- Lid over a service opening in the sloping back of a robot's turret. Fitters reach cables, a plug and an earth stud through it.
- Datum: middle of the recess floor, x up the slope, y across.
- The recess is bounded by arcs R35.5 about (4, ±9) and R6.5 about (25, ±38), joined by tangents. It is 4.5 mm deep in the middle and up to 0.8 mm shallower at the sides.
- Four M3 threads at (25.5, ±38.5) and (−17, ±30).
- A gasket on the recess floor is 0.8 mm thick when squeezed.
- The upper arm swings close over this face: nothing may stand more than 0.5 mm proud.
- About 2° past the arm's rear limit its soft bumper lands on one upper corner of the lid, at x about 22 and y −31 to −44, and on the turret beside it. The shoulder drive's peak of 157 N m on a 99 mm lever makes 1.6 kN there, besides the arm's weight and swing.
- The opening leaves a solid rim 10 mm wide under the lid's edge.
- Workshop dust; opened for cable changes.
- 400 are needed a year.

The lid must press a gasket evenly and still end flush. On the 0.8 mm gasket, 3.04 mm sheet brings its face to 3.84 mm. That is 0.66 mm below the turret's surface in the middle and about 0.1 mm proud at the shallow sides.

The sheet is also thick enough to sink the screws: an M3 countersink takes 1.66 mm, which leaves 1.4 mm of straight hole below it. No head stands in the arm's way. Where the bumper lands, the sheet lies almost wholly over the rim, so it passes the push on through the gasket and hardly bends.

The outline follows the recess with a 0.5 mm gap, 62 mm up the slope and 88 mm across. The screws sit about 5.3 mm from the edge, so metal remains round each head.

I laser-cut it from aluminium 5052, which needs no tool for this shape. The holes are countersunk in a jig, then the piece is tumbled and painted.

The part in build123d (millimetres):

```python
"""Hatch. z = 0 is its underside, 0.8 above the recess floor, and its outer face is up; x and y are the brief's."""

import math
from typing import NamedTuple
from build123d import *

LEAD_IN = 0.5
Z = Vector(0, 0, 1)
AIR_THREAD = 9.728  # G1/8
PITCH = {3: 0.5, 4: 0.7, 5: 0.8, 6: 1, 8: 1.25, 10: 1.5, 12: 1, AIR_THREAD: 0.907}  # M12 is fine
CLEAR = {3: 3.4, 4: 4.5, 5: 5.5, 6: 6.6, 10: 11}


def band(circles, inset=0):
    """The face inside a band drawn anticlockwise round circles (x, y, r); a negative r is a hollow corner."""
    rings = [(Vector(x, y), r - inset) for x, y, r in circles]
    pairs = list(zip(rings, rings[1:] + rings[:1]))
    ways = [math.atan2((b - a).Y, (b - a).X) - math.acos((ra - rb) / (b - a).length) for (a, ra), (b, rb) in pairs]
    edges = []
    for k, ((a, ra), (b, rb)) in enumerate(pairs):
        start, end = ways[k - 1], ways[k]
        sweep = (end - start) % math.tau if ra > 0 else -((start - end) % math.tau)
        first, middle, last = (Vector(math.cos(t), math.sin(t)) for t in (start, start + sweep / 2, end))
        edges += [Edge.make_three_point_arc(a + first * ra, a + middle * ra, a + last * ra), Edge.make_line(a + last * ra, b + last * rb)]
    return Face(Wire(edges))


def spun(profile, at=(0, 0, 0), way=Z):
    """An outline of (radius, height) turned about an axis."""
    face = Face(Wire.make_polygon([(r, 0, z) for r, z in profile]))
    return Plane(Vector(at), z_dir=way) * Solid.revolve(face, 360, Axis.Z)


class Holes(NamedTuple):
    """Like holes from the points `at` along `way`. kind: drill, tap, ream, sink (countersunk), spot (flat floor at `at`) or bore."""

    kind: str
    at: list
    way: Vector
    d: float
    depth: float
    through: bool = True

    @property
    def pilot(self):
        return round(self.d - PITCH[self.d], 1) if self.kind == "tap" else round(self.d - 0.2, 1) if self.kind == "ream" else self.d

    @property
    def drilled(self):
        """Depth of the drill's full diameter."""
        return self.depth + (0.5 if self.through else 2 * PITCH[self.d] if self.kind == "tap" else 1 if self.kind == "ream" else 0)

    def solids(self):
        r, core = self.d / 2, self.pilot / 2
        if self.kind == "spot":
            profile = [(r, -self.depth), (r, 0)]
        elif self.kind == "bore":
            profile = [(r + LEAD_IN, 0), (r, LEAD_IN), (r, self.depth)]
        elif self.kind == "sink":
            head = 1.12 * math.floor(self.d)  # ISO 10642
            profile = [(head, 0), (r, head - r), (r, self.drilled)]
        elif self.through:
            profile = [(r, -0.5), (r, self.drilled)]
        else:
            step = [(r, self.depth), (core, self.depth)] if core < r else []
            profile = [(r, -0.5), *step, (core, self.drilled)]
        point = 0 if self.through else 0.6 * core
        return [spun([(0, profile[0][1]), *profile, (0, profile[-1][1] + point)], p, self.way) for p in self.at]


def cut(features):
    """Takes a table of holes out of the part that is being built."""
    for kinds in (("bore", "spot"), ("drill", "tap", "ream", "sink")):
        tools = [solid for holes in features.values() if holes.kind in kinds for solid in holes.solids()]
        if tools:
            add(tools, mode=Mode.SUBTRACT)


SHEET = 3.04


def flat_holes(kind, spots, d, thickness):
    return Holes(kind, [(x, y, thickness) for x, y in spots], -Z, d, thickness)


HATCH_OUTLINE = [(4, -9, 35), (25, -38, 6), (25, 38, 6), (4, 9, 35)]
HATCH_SPOTS = [(x, s * y) for x, y in ((25.5, 38.5), (-17, 30)) for s in (-1, 1)]
HATCH_HOLES = {"screws": flat_holes("sink", HATCH_SPOTS, CLEAR[3], SHEET)}
holes = HATCH_HOLES
outline = band(HATCH_OUTLINE)
thickness = SHEET
cut_outs = ()
holes = holes

with BuildPart() as piece:
    with BuildSketch():
        add(outline)
        for x, y, d in cut_outs:
            with Locations((x, y)):
                Circle(d / 2, mode=Mode.SUBTRACT)
    extrude(amount=thickness)
    cut(holes or {})

result = piece.part
```
